- This batten holds the bed of a book press down to its stand, once inside the front rail and once inside the back.
- Datum: the inner face of that rail or back, the underside of the bed, and the middle of the case.
- The bed is solid wood, 360 mm front to back, fixed along its middle. Here, up to 140 from that line, it moves about 1.7 front to back over the year.
- The bed has holes for countersunk 4 x 40 screws at 70 and 210 each side of the middle, 22 from the datum face. They may enter it by 15.
- The rail or back has holes for countersunk 4 x 50 screws at the middle and 170 each side, 12.5 below the bed. They may enter it by 14.
- Room: 524 between legs; 51 down to the drawer; 94 out to a cross member.
- Load: if the press is lifted by its top, 100 N of loaded stand hangs from each batten.
- 120 a year; out of sight.

The batten has to hold the bed down yet let it move. Each bed screw passes through a slot, 5 mm wide with 3 mm between its end centres, running front to back. The bed's 1.7 mm fits within that. The slots are countersunk from below, so the heads can slide along them.

Screw lengths set the section. A 40 mm screw through 25 mm of height enters the bed by 15 mm; a 50 mm screw through 36 mm of width enters the rail by 14 mm. The holes into the rail are round, and the joint is glued too, as nothing moves there.

Pine is ample: 100 N over four screws is 25 N a head. The length of 480 mm carries the outer slots with 30 mm of wood beyond their centres. The shop saws it, drills it in a jig and routs the slots.

CAD program (OpenSCAD, mm):

```openscad
// Cleat. Carries the bed's screws; it lies against top rail or back at y = 0, with its underside at z = 0.

$fn = 96;

CLEAT_L = 480;
CLEAT_W = 36;
CLEAT_T = 25;
SCREWS = [[5, 40, 3.5, 5.5], [4, 50, 2.8, 5], [4, 40, 2.8, 5], [3, 20, 2, 3.4]];
DEEP_SCREW = SCREWS[1];
LONG_SCREW = SCREWS[2];
BED_SCREW_X = [-210, -70, 70, 210];
BED_SCREW_OUT = 22;  // out from the rail
SLOT = 3;  // slots let the bed shrink
CLEAT_SCREW_X = [-170, 0, 170];

d = LONG_SCREW[0];
clear = LONG_SCREW[3];
bed_screws = [for (x = BED_SCREW_X) [x, BED_SCREW_OUT]];

eps = 0.01;

// Cylinder or cone along z, stretched along y by slot
module slotted(h, r1, r2, slot) {
    hull()
        for (y = [-slot / 2, slot / 2])
            translate([0, y, 0])
                cylinder(h = h, r1 = r1, r2 = r2);
}

// Through hole going up from z = 0, with a 90 degree countersink at z = 0
module countersunk_hole(d, clear, depth, slot = 0) {
    translate([0, 0, -eps]) {
        slotted(depth + 2 * eps, clear / 2, clear / 2, slot);
        slotted(d / 2 + eps, d + eps, d / 2, slot);
    }
}

module cleat() {
    difference() {
        translate([-CLEAT_L / 2, 0, 0])
            cube([CLEAT_L, CLEAT_W, CLEAT_T]);

        for (p = bed_screws)
            translate(p)
                countersunk_hole(d, clear, CLEAT_T, SLOT);

        for (x = CLEAT_SCREW_X)
            translate([x, CLEAT_W, CLEAT_T / 2])
                rotate([90, 0, 0])
                    countersunk_hole(DEEP_SCREW[0], DEEP_SCREW[3], CLEAT_W);
    }
}

cleat();
```
